- The working surface of a robot vacuum cleaner's main roller: it beats and sweeps dirt toward a suction throat at the middle of the roller's length.
- Datum: roller axis, mid-length.
- It sits on a plastic tube, 20 outside and 156 long.
- It carries two flexible bristle strips whose dovetail feet are 3.0 wide at the base, 2.3 at the neck and 1.6 high. The strips follow any gentle twist.
- Floor: 20 below the axis. Tunnel round the roller: radius 21.2.
- Two guard bars cross under the roller, 27 to each side of the middle. They are 2 wide and come within 15 of the axis.
- 1,200 rpm, the underside moving rearward; 0.05 N m, 0.14 in a jam.
- Grit, hair, carpet edges; the owner cuts hair off it.
- 60,000 a year.

The sleeve needs flexible blades that resist abrasion and can't slip on the tube. TPU moulded over the tube gives both, without a separate fixing.

A skin 1.2 thick covers the tube. Two blades rise from it to radius 20, where they just touch the floor and clear the tunnel by 1.2. They are just under 2 thick at the root and 1 at the tip, so they bend over grit. At 0.05 N m a tip pushes with 2.5 N.

Each blade winds by 50 degrees from the middle to either end. The ends touch first, so dirt is driven inward to the throat, and the blade meets the floor gradually. Halfway between the blades, pairs of lips form dovetail channels with the same winding for the bristle strips.

At the guard bars, gaps 4 wide are cut down to radius 14.5, which leaves 1 beside each bar and 0.5 over it. The mould's parting winds along with the blades. Two halves wouldn't open: the blades stand up to 25 degrees to either side of a straight parting plane, so the skin beside their roots would lock the steel in by 0.7, and the lips overhang their channels. So four slides shape the outside, and meet along the blades and over the channels. From each end, a ring with two twisted tongues fills the channels; once the slides are back it screws out, by 50 degrees over 78.

CAD program (CadQuery, mm):

```python
"""Roller sleeve. The origin is at mid-length, and the roller's axis is Z; +Z points to the robot's left, so that the blades' ends lead."""

import math
import cadquery as cq

PLAY = 0.2  # between moulded faces that slide
ROLLER_R = 20
ROLLER_L = 160
TUBE_D = 20
ROLLER_TWIST = 50
BAR_Y = 27


def polar(r, angle, centre=(0, 0)):
    return centre[0] + r * math.cos(math.radians(angle)), centre[1] + r * math.sin(math.radians(angle))


ROLLER_END = ROLLER_L / 2 - PLAY
TUBE_HALF = ROLLER_END - 1.8
SLEEVE_R = TUBE_D / 2 + 1.2


def chevron(section, turn):
    """The section, wound from the roller's middle to both ends."""
    half = (
        cq.Workplane("XY")
        .transformed(rotate=(0, 0, turn - ROLLER_TWIST / 2))
        .polyline(section)
        .close()
        .twistExtrude(TUBE_HALF, ROLLER_TWIST, combine=False)
    )
    return half.add(half.mirror("XY"))


def bar_gap(y):
    return (
        cq.Workplane("XY", origin=(0, 0, y - 2))
        .transformed(rotate=(0, 0, 45))
        .circle(ROLLER_R + 2)
        .circle(ROLLER_R - 5.5)
        .extrude(4)
    )


FOOT_R, FOOT_HALF, NECK_HALF, CHANNEL_HALF = SLEEVE_R + 1.6, 1.5, 1.15, 2.4  # the bristle strips' dovetail, and the lips that hold it

blade = [(SLEEVE_R - 0.5, -0.9), polar(ROLLER_R, -1.4), polar(ROLLER_R, 1.4), (SLEEVE_R - 0.5, 0.9)]
lips = [
    [
        (SLEEVE_R - 0.6, way * (FOOT_HALF + 0.17)),
        (FOOT_R, way * (NECK_HALF + 0.04)),
        (FOOT_R, way * CHANNEL_HALF),
        (SLEEVE_R - 1, way * (CHANNEL_HALF + 1.5)),
    ]
    for way in (1, -1)
]

sleeve = (
    cq.Workplane("XY")
    .transformed(rotate=(0, 0, 45))
    .circle(SLEEVE_R)
    .extrude(TUBE_HALF, both=True)
)
for turn in (0, 180):
    sleeve = sleeve.union(chevron(blade, turn))
for turn in (90, -90):
    for lip in lips:
        sleeve = sleeve.union(chevron(lip, turn))
for y in (BAR_Y, -BAR_Y):
    sleeve = sleeve.cut(bar_gap(y))
sleeve = sleeve.cut(cq.Workplane("XY").circle(TUBE_D / 2).extrude(TUBE_HALF, both=True))

result = sleeve
```
